Design the rotating axle of a light toy car. Wheels are fixed to it and turn with it. Two go into each car, 400 a year.

All positions are from the axle's middle, the same on both sides:

- Plain bearings of 3.3 mm bore, from 56 to 67.5 mm.
- Pressed plastic hub or pulley, 1.98 mm bore, from 68 to 73 mm; the axle must stop it at 68.
- Pressed fibreboard wheel, 1.9 mm bore, from 73 to 76 mm.
- Pressed plastic collar, 1.98 mm bore, from 76 to 78.5 mm.
- The car's box allows 180 mm overall.

A hand leaning on the car puts 19 N up at one wheel. Driving torque reaches 6.8 mN·m. The bearings get only a drop of oil, and children can touch the ends.

Two diameters answer most of this: 3 mm in the bearings and 2 mm under the pressed pieces. The step between them, 68 mm from the middle on each side, is the stop for the hubs, so no clip or gauge is needed.

The stock is 3 mm bar in 303 stainless. It machines freely, and the bearing length keeps the bar's own drawn surface. Only the 12 mm ends are turned down, then knurled so that the soft bores grip. A plain 2 mm end would be only 0.02 mm tight in the plastic bores. The straight knurl, about 2.15 mm over its crests, is 0.17 mm tight there. It runs from 69 to 78.5 mm from the middle on each side: under hub, wheel and collar, but clear of the step and of the tip that children can touch.

The weakest section is the 2 mm end at the step. The wheel's middle is 6.5 mm further out, so 19 N gives 19 x 6.5 / 0.785 = 157 MPa, which 303 bears. A sideways blow at the wheel's rim has a much longer lever and can bend this end.

At 160 mm overall, 1.5 mm shows beyond each collar. Chamfers of 0.3 mm blunt the tips and start the press.

The model, in CadQuery:

```python
"""Axle."""

import cadquery as cq

AXLE_D = 3  # between its shoulders
AXLE_END_D = 2
AXLE_L = 160
SHOULDER_Y = 68  # hubs and pulley are pressed home against these shoulders
AXLE_CHAMFER = 0.3
KNURL_FROM, KNURL_TO = 1.5, 11  # straight knurl under collar, wheel and hub, from each axle end
KNURL_D = 2.15  # over its crests
KNURL_RIDGES = 20
RIDGE_H = 0.12  # from crest to base, which lies within the 2 mm end

axle = (
    cq.Workplane("XY")
    .circle(AXLE_END_D / 2)
    .extrude(AXLE_L / 2, both=True)
    .edges("%CIRCLE")
    .chamfer(AXLE_CHAMFER)
    .union(cq.Workplane("XY").circle(AXLE_D / 2).extrude(SHOULDER_Y, both=True))
)

for end in (-1, 1):
    ridge = (
        cq.Workplane("XY", origin=(0, 0, end * (AXLE_L / 2 - KNURL_TO)))
        .polyline([
            (KNURL_D / 2, 0),
            (KNURL_D / 2 - RIDGE_H, RIDGE_H),
            (KNURL_D / 2 - RIDGE_H, -RIDGE_H),
        ])
        .close()
        .extrude(end * (KNURL_TO - KNURL_FROM))
        .val()
    )
    knurl = (
        cq.Workplane("XY")
        .polarArray(0, 0, 360, KNURL_RIDGES)
        .eachpoint(lambda loc: ridge.moved(loc))
    )
    axle = axle.union(knurl)

result = axle
```
